A prosthetic hand holds bottles and handles against its palm. This part is the gripping surface there.

- It covers a flat aluminium plate, 1 mm thick, and has the same outline. Corners (x toward the fingers, y toward the thumb), with radii: (18, 5) R7; (44, 3) R30; (64, 12) R40; (80, 22.5) R7; (89.3, 22.5) R5; (85, -32) R7; (60, -31) R60; (18, -19) R11.
- Two M2 screws with pan heads, 4 mm across and 1.6 mm high, clamp the plate at (26, -6) and (74, -24). Their heads must not touch what is held.
- A screw with a 4.5 mm head passes through plate and pad at (84.5, 17).
- All three must be reached with the part in place.
- It may add up to 3 mm to the palm's thickness.
- Wet and greasy objects; wiped clean daily. 300 a year.

Silicone grips, wipes clean and can be pressed in a simple mould: the cavity holds the ribs, and a flat plate shuts it. The back is therefore flat, which is also what the aluminium plate needs for bonding. The plate takes the screws' clamping force, so the soft rubber doesn't have to.

The pad is 2 mm thick. That is just enough to sink the 1.6 mm screw heads by 0.4 mm, in holes of 5.6 mm. The third screw passes through a hole of the same size.

Grooves 1.2 mm wide and 0.8 mm deep run toward the fingers, 3.8 mm apart. They leave ribs 2.6 mm wide that can flex and give water somewhere to go, with 1.2 mm of rubber under each groove. They stop 2.5 mm inside the outline, so the edge stays whole, and it is rounded by 1 mm so that nothing catches and peels it. Ring grooves frame the two clamping screws and a shallow 10 mm disc.

CAD program (CadQuery, mm):

```python
"""Palm pad. Its back lies on Z = 0."""

import cadquery as cq

SHELL_SCREWS = [(43, -21.5), (84.5, -17), (84.5, 17)]
PAD_OUTLINE = [(18, 5), (44, 3), (64, 12), (80, 22.5), (89.3, 22.5), (85, -32), (60, -31), (18, -19)]
PAD_CORNERS = [7, 30, 40, 7, 5, 7, 60, 11]
PAD_T = 2
PAD_RIB_PITCH = 3.8
PAD_GROOVE = (1.2, 0.8)
PAD_SCREWS, PAD_RING, PAD_DISC = [(26, -6), (74, -24)], 8.6, (56, -9, 10)


def rod(d, at, height):
    return cq.Workplane("XY", origin=(*at, -PAD_T)).circle(d / 2).extrude(height)


def pad_outline():
    outline = cq.Sketch().polygon([*PAD_OUTLINE, PAD_OUTLINE[0]])
    for corner, radius in zip(PAD_OUTLINE, PAD_CORNERS):
        nearest = cq.selectors.NearestToPointSelector((*corner, 0))
        outline = outline.reset().vertices(nearest).fillet(radius)
    return outline.reset()


x_disc, y_disc, disc = PAD_DISC
pad = cq.Workplane("XY").placeSketch(pad_outline()).extrude(-PAD_T).faces("<Z").edges().fillet(1)

inset = pad_outline().wires().offset(-2.5, mode="i").reset()
grooves = (
    cq.Workplane("XY", origin=(55, -5, -PAD_T))
    .rarray(1, PAD_RIB_PITCH, 1, 13)
    .rect(80, PAD_GROOVE[0])
    .extrude(PAD_GROOVE[1])
    .intersect(cq.Workplane("XY", origin=(0, 0, -PAD_T)).placeSketch(inset).extrude(PAD_GROOVE[1]))
    .cut(rod(10, SHELL_SCREWS[-1], PAD_GROOVE[1]))
)
for at, radius in [*((at, PAD_RING / 2) for at in PAD_SCREWS), ((x_disc, y_disc), disc / 2 + 1.2)]:
    grooves = grooves.union(rod(2 * (radius + PAD_GROOVE[0]), at, PAD_GROOVE[1]))
    grooves = grooves.cut(rod(2 * radius, at, PAD_GROOVE[1]))

pad = pad.cut(grooves).cut(rod(disc, (x_disc, y_disc), PAD_GROOVE[1]))
for at in (*PAD_SCREWS, SHELL_SCREWS[-1]):
    pad = pad.cut(rod(5.6, at, PAD_T))

result = pad
```
